- Covers a row of screws round a robot arm's joint, keeps paint mist and cleaning water out of their heads, and comes off by hand for service.
- Datum: the joint's axis and the seam at the edge of the screws' seat.
- Seat: Ø112, 11 mm wide, with a shoulder on its far side.
- Ten countersunk heads, 9 mm across, lie in the middle of the seat, flush with it.
- The parts next to the seat are up to Ø116, and the ring has to pass over them.
- It doesn't turn against its seat. It meets oil from hands and grease from the joint.
- 120 a year.

The ring must stretch over Ø116 and then grip Ø112 without glue. I mould it in NBR, which stands the joint's grease. The section is a plain rectangle, so a simple mould will do.

I mould it Ø108 inside, 4 mm less than the seat, Ø112 outside and 10.9 mm wide. To go on, it stretches by 7.4 %, which a hand can manage. On the seat it is stretched by 3.7 %, and measures Ø116 by 10.7 mm.

It needs that much stretch to stay on. Moulding can scatter its diameter by some 0.7 mm, and oil that swells the rubber by 2 % in volume makes it 0.7 % longer. A ring of Ø111.2 inside is stretched by only 0.7 % on the seat, so it can hang loose and let water to the screws. At Ø108, over 2 % of stretch is left when both come together.

Once on, it is 10.7 mm wide in a seat of 11, so it lies flat and doesn't buckle against the shoulder. On each side of the 9 mm heads nearly 1 mm of rubber lies on metal and closes the holes.

CAD program (CadQuery, mm):

```python
"""Big rubber ring. The flat rubber ring over a row of coupling screws, drawn as moulded. z = 0 is the seam, and the seat runs from there to z = -11."""

import cadquery as cq

BAND_T = 2
BAND_STRETCH = 2  # on the radius, from the mould to the seat

r = 58  # barrel
band = 11  # width of the rubber ring's seat, and length of the spigot
groove_r = r - BAND_T

result = (
    cq.Workplane("XY")
    .circle(r - BAND_STRETCH)
    .circle(groove_r - BAND_STRETCH)
    .extrude(0.1 - band)  # stretched on, it narrows by 0.2
)
```
